Each plug-in power module needs a fold-down handle; that makes 20,000 a year. It hangs flat over a fan and is lifted to pull the module out, with up to 150 N.

It turns between two posts, 6.35 mm in diameter and 32 mm apart, on 2 mm spring pins that should grip it so it stays where it is left. Each post has a 3 mm wide slot, open to the front. The slot's floor lies 3.15 mm behind the pivot axis, and the post ends 2.9 mm in front of it, with a 0.4 mm chamfer round that end. The handle should stop against that floor just past level, at 90 to 100° from hanging.

The pivot is 10.3 mm in front of the panel, and nothing may stand out more than 15 mm when folded. The module's lower edge is 36.8 mm below the pivot. Air from the fan must get past. Hands touch it, so no sharp edges.

A bent rod leaves the fan's air nearly free and is comfortable to hold. I take 5.8 mm mild steel, painted black. At 150 N in the middle of the bar, 150 x 32 / 4 / 19.2 mm³ gives 63 MPa, so it is stiff rather than highly loaded.

Folded, the rod reaches 13.2 mm from the panel. The bar's centre is 29.7 mm below the pivot, so its lower side stays 4 mm above the module's edge. Between the legs there are 26.2 mm, enough to hook a finger through.

The ends are milled to 2.8 mm tangs for the 3 mm slots, and drilled 2 mm for the pins. The full rod begins 4 mm from the pivot and clears the posts. One corner of each tang is rounded to 3 mm and passes the slot's floor. The other is left square but for a 0.3 mm break, reaches 3.9 mm from the pivot, and stops the handle at 96°.

Milling alone would leave the edges of the shoulders and tangs sharp, where fingers can touch them. They are all broken by 0.3 mm before painting. This moves the stop only from 95° to 96°, still within 90 to 100°.

The model, in OpenSCAD:

```openscad
// Handle. Hangs from its pivot. One corner of each tang is round; the other stops it just past level.

$fn = 96;
eps = 0.01;

FAN_P = 32;
ROD = 5.8;
HANDLE_L = 29.7;
HANDLE_R = 8;
TANG = 2.8;
TANG_R = 3;
SHOULDER = 4;
PIN = 2;
BREAK = 0.3;  // on all edges of the shoulders and tangs

module rod() {
    leg = HANDLE_L - HANDLE_R + ROD / 2 + eps;
    for (x = [-FAN_P / 2, FAN_P / 2])
        translate([x, 0, ROD / 2 - leg])
            hull() {
                cylinder(h = leg - BREAK, d = ROD);
                cylinder(h = leg, d = ROD - 2 * BREAK);
            }

    for (side = [0, 1])
        mirror([side, 0, 0])
            translate([FAN_P / 2 - HANDLE_R, 0, HANDLE_R - HANDLE_L])
                rotate([-90, 0, 0])
                    rotate_extrude(angle = 90)
                        translate([HANDLE_R, 0])
                            circle(d = ROD);

    translate([0, 0, -HANDLE_L])
        rotate([0, 90, 0])
            cylinder(h = FAN_P - 2 * HANDLE_R + 2 * eps, d = ROD, center = true);
}

// The mill leaves a tang and a coned shoulder. This tang is larger than the rod's end by BREAK,
// so its chamfers of twice that break the rod's edges by BREAK.
edge = sqrt(pow(ROD / 2, 2) - pow(TANG / 2 - BREAK, 2));  // where the break runs out on the rod

module tang_profile() {
    y = edge + BREAK;
    top = ROD / 2 + BREAK;
    polygon([
        [-y, top - 2 * ROD],
        [y, top - 2 * ROD],
        for (a = [0 : 360 / $fn : 90])
            [y - TANG_R + TANG_R * cos(a), top - TANG_R + TANG_R * sin(a)],
        [-y, top]
    ]);
}

module tang() {
    rotate([90, 0, 90])
        hull() {
            linear_extrude(TANG - 4 * BREAK, center = true)
                tang_profile();
            linear_extrude(TANG, center = true)
                offset(delta = -2 * BREAK)
                    tang_profile();
        }
}

module cone() {
    translate([0, 0, -SHOULDER - 2])
        cylinder(h = 2, r1 = ROD / 2 - BREAK + 2, r2 = ROD / 2 - BREAK);
}

module milled() {
    difference() {
        translate([-ROD, -ROD, -SHOULDER - 1])
            cube(2 * ROD);
        tang();
        cone();
    }
}

module corner() {
    c = ROD / 2 - TANG_R;
    rotate([90, 0, 90])
        linear_extrude(2 * FAN_P, center = true)
            translate([c, c])
                difference() {
                    square(ROD);
                    circle(TANG_R);
                }
}

module pin() {
    rotate([0, 90, 0])
        cylinder(h = 2 * FAN_P, d = PIN, center = true);
}

module handle() {
    difference() {
        rod();
        for (x = [-FAN_P / 2, FAN_P / 2])
            translate([x, 0, 0])
                milled();
        corner();
        pin();
    }
}

handle();
```
